This right-angle gear passes up to 25 N m at about 2,200 rpm to the bend joint of a robot's wrist, while another shaft runs through its middle; 1,000 are needed a year. Measured back from the point where the axes cross, it meets an equal gear of 24 teeth, module 2.5, and turns in two bearings of 40 mm bore from 40 to 64 mm with a 0.5 mm shim ahead of them, a 13 mm spacer and an M40 × 1.5 lock nut to 86 mm behind; a driving shaft with 38 spline teeth of module 0.8 ends at 129 mm. Inside lie two 28 by 7 mm bearings starting at 26 and 71 mm, their inner rings held 38 mm apart, a smaller gear's back at 24 mm, 32 mm across, and a 26 mm coupling from 79 to 126 mm; the gear is put in through a 66 mm bore.

The inner shaft decides the form: a hollow gear with a long tail, turned from 16MnCr5, its teeth milled. They are 7.5 mm wide and 63.5 mm over the tips, so the gear passes the 66 mm bore. A recess 48 mm across in its face makes room for the smaller gear.

A 45 mm shoulder at 39.5 mm bears on the shim, and the 39.98 mm journal slides into the bearings. The thread follows, behind a relief groove.

Inside, the two 28.02 mm seats end at shoulders 37.96 mm apart. The inner rings are held at 38 mm, so clamping them puts no load on the balls. Behind, the bore opens to 28.6 mm for the coupling.

The spline socket runs from 131.5 to 154 mm, with a chip groove ahead of it, and leaves the shaft's end 0.5 mm of float. Teeth and journal are case hardened. The tail stays soft, as its thread and thin socket wall would turn brittle.

CAD program (CadQuery, mm):

```python
"""B drive mitre."""

import math
import cadquery as cq


def spaced(count, start=0):
    return tuple(start + 360 * k / count for k in range(count))


FOREARM = 1025
LEAD = 0.5
PLAY = 0.04
SLIDE = 0.02  # clearance of a bearing's free ring, and of a gear that is slid on
SHIM = 0.5  # behind each mitre gear; it is chosen from 0.3 to 0.7 to suit the measured cone distance
END_FLOAT = 0.5  # in the sockets where the wrist shafts slide, as the forearm grows with heat
BACKLASH, PRESSURE_ANGLE = 0.04, 20  # off the teeth of each gear, whose flanks are ground or lapped after hardening

BEARINGS = {"6908": (40, 62, 12), "6902": (15, 28, 7)}  # bore, outside, width
LOCK_NUT_BORE = 40
B_BEARING_START = 40
B_TUBE_END = 896
SPLINE_MODULE = 0.8
B_SPLINE = (SPLINE_MODULE, 38)  # module, teeth
B_SOCKET_BORE = SPLINE_MODULE * (B_SPLINE[1] - 1.5) / 2
B_MITRE = (2.5, 24, 7.5)  # module, teeth, face
MITRE_BEARINGS = (26, 71)
MITRE_HUB = 78
MITRE_SEAT = (BEARINGS["6902"][1] + SLIDE) / 2
B_JOURNAL = (BEARINGS["6908"][0] - SLIDE) / 2
B_DRIVE_SHOULDER = B_BEARING_START - SHIM
B_SOCKET, B_DRIVE_END = FOREARM - B_TUBE_END - END_FLOAT, 154
B_THREAD_RELIEF, B_THREAD_END, B_TAIL = (37.7, 72, 76), 88.5, 19
MITRE_SHOULDER = MITRE_BEARINGS[1] - PLAY  # the outer rings keep this end float, so that clamping the inner ones loads no ball
MITRE_BORE = [(MITRE_SEAT, MITRE_SHOULDER), (12.5, MITRE_SHOULDER), (12.5, 33), (MITRE_SEAT, 33)]
B_DRIVE_MITRE = [(22.5, 34), (22.5, B_DRIVE_SHOULDER), (B_JOURNAL, B_DRIVE_SHOULDER), (B_JOURNAL, B_THREAD_RELIEF[1] + 1), (LOCK_NUT_BORE / 2, B_THREAD_RELIEF[2] - 1),
                 (LOCK_NUT_BORE / 2, B_THREAD_END), (B_TAIL, B_THREAD_END + 1), (B_TAIL, B_DRIVE_END, LEAD),
                 (B_SOCKET_BORE, B_DRIVE_END, 2), (B_SOCKET_BORE, B_SOCKET), (14.3, B_SOCKET - 1), (14.3, MITRE_HUB + 1), (MITRE_SEAT, MITRE_HUB + 1),
                 *MITRE_BORE, (MITRE_SEAT, 25.5, 0.3), (24, 25.5)]
B_CHIP_ROOM = (33, B_SOCKET, B_SOCKET + 3)  # diameter, from, to


def chamfered(points):
    """The corners of a closed profile; one with a third number is chamfered by it."""
    corners = []
    for before, point, after in zip([points[-1], *points], points, [*points[1:], points[0]]):
        if len(point) == 2:
            corners.append(point)
            continue
        for other in (before, after):
            share = point[2] / math.dist(point[:2], other[:2])
            corners.append((point[0] + share * (other[0] - point[0]), point[1] + share * (other[1] - point[1])))
    return corners


def turned(profile):
    return cq.Workplane("XZ").polyline(chamfered(profile)).close().revolve(360, (0, 0, 0), (0, 1, 0))


def flank_point(module, teeth, radius):
    """A point on the involute flank of a tooth gap that is centred on x."""
    pitch = module * teeth / 2
    pressure = math.radians(PRESSURE_ANGLE)
    roll = math.acos(min(1, pitch * math.cos(pressure) / radius))
    angle = math.pi / 2 / teeth + BACKLASH / 2 / pitch + math.tan(roll) - roll - math.tan(pressure) + pressure
    return radius * math.cos(angle), radius * math.sin(angle)


def spline_outline(spline):
    """The section of a spline's socket: the shaft's teeth at their full thickness."""
    module, teeth = spline
    pitch, flank = module * teeth / 2, []
    for k in (-0.9, -0.5, 0, 0.6, 1.2):
        x, y = flank_point(module, teeth, pitch + module * k)
        flank.append((math.hypot(x, y), math.pi / teeth + BACKLASH / 2 / pitch - math.atan2(y, x)))
    tooth = [(radius, -half) for radius, half in flank] + flank[::-1]
    return [(radius * math.cos(math.radians(turn) + half), radius * math.sin(math.radians(turn) + half)) for turn in spaced(teeth) for radius, half in tooth]


def spline_socket(spline, start, end):
    return cq.Workplane("XY").workplane(offset=start).polyline(spline_outline(spline)).close().extrude(end - start)


def outer_groove(diameter, start, end):
    """The room of a groove round the part."""
    return cq.Workplane("XY").workplane(offset=start).circle(diameter / 2 + 10).circle(diameter / 2).extrude(end - start)


def mitre_flank(mitre):
    """Root, pitch and tip points of one flank at the heel, for a gap that is centred on x (Tredgold's equivalent spur gear)."""
    module, teeth, _ = mitre
    radius = module * teeth / 2
    cone = radius * math.sqrt(2)
    points = [flank_point(module, teeth * math.sqrt(2), cone + module * k) for k in (-1.2, 0, 1.15)]
    return [cq.Vector(radius + (x - cone) / math.sqrt(2), y, radius - (x - cone) / math.sqrt(2)) for x, y in points]


def mitre_blank(mitre, shank):
    """The turned profile of a mitre gear: toe, tip cone and back cone, then its shank."""
    module, teeth, face = mitre
    radius, addendum = module * teeth / 2, module / math.sqrt(2)
    toe = 1 - face / (radius * math.sqrt(2))
    front, back = round(toe * (radius - addendum), 2), shank[0][1]
    return [(shank[-1][0], front), (toe * (radius + addendum), front), (radius + addendum, radius - addendum), (2 * radius - back, back), *shank]


def mitre_gaps(mitre):
    """All gaps of a mitre gear, running toward its apex; a tooth stands on x."""
    teeth = mitre[1]
    sections = []
    for share in (0.5, 1.1):
        flank = [point * share for point in mitre_flank(mitre)]
        other = [cq.Vector(point.x, -point.y, point.z) for point in flank]
        sections.append(cq.Wire.assembleEdges([
            cq.Edge.makeThreePointArc(*flank), cq.Edge.makeLine(flank[2], other[2]),
            cq.Edge.makeThreePointArc(*other[::-1]), cq.Edge.makeLine(other[0], flank[0])]))
    gap = cq.Solid.makeLoft(sections, True)
    return cq.Compound.makeCompound(
        [gap.rotate(cq.Vector(0, 0, 0), cq.Vector(0, 0, 1), angle) for angle in spaced(teeth, 180 / teeth)])


def mitre_gear(mitre, shank):
    return turned(mitre_blank(mitre, shank)).cut(mitre_gaps(mitre))


chip_diameter, chip_start, chip_end = B_CHIP_ROOM
chip_room = cq.Workplane("XY").workplane(offset=chip_start).circle(chip_diameter / 2).extrude(chip_end - chip_start)

result = (
    mitre_gear(B_MITRE, B_DRIVE_MITRE)
    .cut(outer_groove(*B_THREAD_RELIEF))
    .cut(chip_room)
    .cut(spline_socket(B_SPLINE, chip_end, B_DRIVE_END))
)
```
